- Anchors the fixed end of one of the tension springs that open a circuit breaker's contacts.
- Datum: the inner face of a steel frame plate 4 thick. Its hole is 5 in diameter and opens to 6 at the outer face. Sizes in mm, inward from the datum.
- The spring's hook is of 1.6 wire with an eye of 7.3. Its middle must stay at 6.7, in line with the spring's other end. It is hooked on last, over the stud's free end.
- Pull: 20 N with the contacts open and 77 N closed, parallel to the plate. The spring swings by about 10° at each operation, 12,500 times.
- An indicator drum moves round the stud. From 5.5 inward its wall passes 5 from the stud's axis, and its web lies at 16.
- Indoor air. Yearly need: 4,000.

A hook under changing pull would creep along a plain pin, so the stud has a neck. It is 5 mm in diameter and 2 mm wide, with its middle 6.7 mm from the plate. The 1.6 mm wire can turn in it but has only 0.4 mm of side play.

- A shoulder of 7 mm diameter and 5.7 mm length sits on the plate and sets the neck's place. It clears the moving drum by about 1.5 mm.
- The head is 6 mm in diameter and 3 mm long. The 7.3 mm eye slips over it, and once the spring pulls, the step of 0.5 mm keeps the hook in.
- The tail is 5 mm in diameter and is riveted into the plate's countersink. It is the weakest section: 77 N x 6.7 mm = 516 N mm, or 42 MPa.

The stud is turned from 23MnB4, a cold-heading steel, because the tail must spread without cracking.

The part in FreeCAD (millimetres):

```python
"""Short spring stud, drawn as riveted. It is turned with a straight tail, 5 in diameter and about 4.1 long, whose end is spread into the countersink."""

import FreeCAD as App
import Part
from FreeCAD import Vector

flare = 0.5  # depth of the countersink that a riveted end fills
frame_y = 28
frame_thickness = 4
rivet_d = 6
stud_d = 7
stud_tail = 5
stud_neck = (5, 2)
opening_springs_y = (-17.6, 21.3)


def stepped(*steps, start=0, edge=0.3, riveted=()):
    """The half section of a turned piece: steps (diameter, length) up the z axis. Its ends, 0 and 1, are broken, or flared where they are riveted."""
    points, z = [], start
    for d, length in steps:
        points += [(d / 2, z), (d / 2, z + length)]
        z += length

    def end(k, radius, level, inward):
        if k in riveted:
            return [(radius + flare, level), (radius, level + inward * flare)]
        return [(radius - edge, level), (radius, level + inward * edge)]

    corners = [(0, start), *end(0, *points[0], 1), *points[1:-1], *reversed(end(1, *points[-1], -1)), (0, z)]
    return Part.Face(Part.makePolygon([Vector(x, 0, z) for x, z in corners + corners[:1]]))


hook_y = opening_springs_y[1]

profile = stepped(
    (stud_tail, frame_thickness),
    (stud_d, frame_y - abs(hook_y) - stud_neck[1] / 2),
    stud_neck,
    (rivet_d, 3),
    start=-frame_thickness,
    riveted=[0],
)
stud = profile.revolve(Vector(0, 0, 0), Vector(0, 0, 1), 360)

result = stud
Part.show(result)
```
